- Two of these hold a ring choke of about 0.25 kg over an earthed steel floor, one from below and one, turned over, from above.
- Datum: the floor and an earthed M5 stud that rises 58.8 mm from it on the choke's axis. Washer and nut on top need 7.2 mm.
- The ring is padded with tape to a round section 21 mm across, on a mean circle of 43 mm. The nut's force must not reach it.
- Seven turns of 5 mm wire, live at mains voltage, follow each other every 35°; the rest of the circle is free. Seen from either end, each slants 17.5° across the ring from outside to inside.
- The turns reach 15.3 mm above and below the ring's mid-plane and leave a hole 13 mm across round the stud. They must stay 8 mm from the floor.
- The first turn's lead rises outside the ring into an insulated splice, 10 mm across and 30 mm long. This lies level, 22 mm above the mid-plane, with its axis 31.95 mm from the stud's, from 24° to 65° past the first turn.
- 63 A heats the wire; the room has up to 40 °C.
- 6,000 a year.

The mid-plane must lie at least 15.3 + 8 = 23.3 mm up, and the stud allows (58.8 - 7.2)/2 = 25.8 mm. I take 25 mm, so the turns stand 9.7 mm off the floor.

Each disc has a central tube 25 mm long. The two tubes meet at mid-height and carry the nut's force, so the choke is not squeezed. They also sleeve the earthed stud. At 11 mm across they leave 1 mm to the wire; the walls are 2.5 mm.

Three fins, 2 mm thick, reach between the turns and bear on the padded ring 14.5 mm above the outer face. Each ends in a 45° ramp, which centres the ring. They stand at 89°, 194° and 334° from the first turn, nearly 2 mm from the wire. Because the winding looks the same from either end, one moulding serves both.

The fins end at a radius of 30 mm. At 31 mm, the upper disc's fin at 194° would run 0.14 mm into the splice of the first lead. 30 mm leaves 0.7 mm to the splice and keeps the whole ramp, which ends at 29.4 mm.

The base is 52 mm across and 2.5 mm thick. PA6 with 30% glass insulates and stays stiff under the nut when warm. The plain grade burns on once lit, so it must be a flame-retardant one, UL 94 V-0. Everything draws along the axis, so the mould needs no slides.

CAD program (build123d, mm):

```python
"""Choke disc. z = 0 is the outer face. Three fins reach between the turns and cradle the core; the tube sleeves the stud and takes the nut's force."""

from math import radians, sin, tan
from build123d import *

CHOKE_CORE = (17, 26, 18, 2)
CHOKE_STEP = -35
CHOKE_PAD = (sum(CHOKE_CORE[:2]) / 2, 10.5)  # tape pads the core to a round section, over which the wire bends on two diameters
CHOKE_DISC_D, CHOKE_DISC_T, CHOKE_TUBE_D, CHOKE_LIFT = 52, 2.5, 11, 25  # the two discs' tubes meet; the turns stand 9.7 over the floor
CHOKE_FINS, FIN_SPAN, FIN_T, FIN_LIP, FIN_RAMP, FIN_BLEND = [(k + 0.55) * CHOKE_STEP for k in (2, 5, 9)], (21, 30), 2, 3.5, 45, 0.6  # the fins end 0.7 short of the first lead's splice
CLEAR = {3: 3.4, 4: 4.5, 5: 5.5, 8: 9}
MOULD_DRAFT, CORE_DRAFT, RUNNING_PLAY = 1, 0.6, 0.1
ON_Z = (Align.CENTER, Align.CENTER, Align.MIN)


def outline(corners):
    """A face through corners (u, v) or (u, v, radius)."""
    turning = sum(a[0] * b[1] - b[0] * a[1] for a, b in zip(corners, corners[1:] + corners[:1]))
    with BuildSketch() as sketch:
        Polygon(*[c[:2] for c in (corners if turning > 0 else corners[::-1])], align=None)
        for c in corners:
            if len(c) > 2 and c[2]:
                fillet(sketch.vertices().sort_by_distance((c[0], c[1], 0))[0], c[2])
    return sketch.sketch


def both_sides(half):
    """A line from left to right, from its right half."""
    return [(-p[0], *p[1:]) for p in half[::-1]] + half


def lean(height, draft=MOULD_DRAFT):
    """How far a drafted wall of this height leans."""
    return height * tan(radians(draft))


def inside_corners(part):
    """The edges at which two faces meet in a sharp hollow."""
    normals, corners = {}, ShapeList()
    for face in part.faces():
        for edge in face.edges():
            normal = face.normal_at(edge @ 0.5)
            if normals.setdefault(edge, normal).cross(normal).dot(edge % 0.5) > sin(radians(20)):
                corners.append(edge)
    return corners


seat, lip = CHOKE_LIFT - CHOKE_PAD[1], CHOKE_PAD[0] + lean(CHOKE_PAD[1], FIN_RAMP / 2) + RUNNING_PLAY
top, (inner, outer) = seat + FIN_LIP, FIN_SPAN
with BuildPart() as fin:
    side = [(inner, 0), (outer, 0), (outer - lean(top), top), (lip + lean(FIN_LIP, 90 - FIN_RAMP), top), (lip, seat, 3 * FIN_BLEND), (inner + lean(seat), seat)]
    extrude(Plane.XZ * outline(side), FIN_T, both=True)
    extrude(Plane.YZ * outline(both_sides([(FIN_T / 2 - lean(top, CORE_DRAFT), top), (FIN_T / 2, 0)])), outer, both=True, mode=Mode.INTERSECT)
with BuildPart() as disc:
    Cone(CHOKE_DISC_D / 2, CHOKE_DISC_D / 2 - lean(CHOKE_DISC_T), CHOKE_DISC_T, align=ON_Z)
    Cone(CHOKE_TUBE_D / 2, CHOKE_TUBE_D / 2 - lean(CHOKE_LIFT, CORE_DRAFT), CHOKE_LIFT, align=ON_Z)
    with Locations(*[Rot(0, 0, angle) for angle in CHOKE_FINS]):
        add(fin.part)
    fillet(inside_corners(disc.part).filter_by(GeomType.CIRCLE), FIN_BLEND)
    Cone(CLEAR[5] / 2 + lean(CHOKE_LIFT, CORE_DRAFT), CLEAR[5] / 2, CHOKE_LIFT, align=ON_Z, mode=Mode.SUBTRACT)

result = disc.part
```
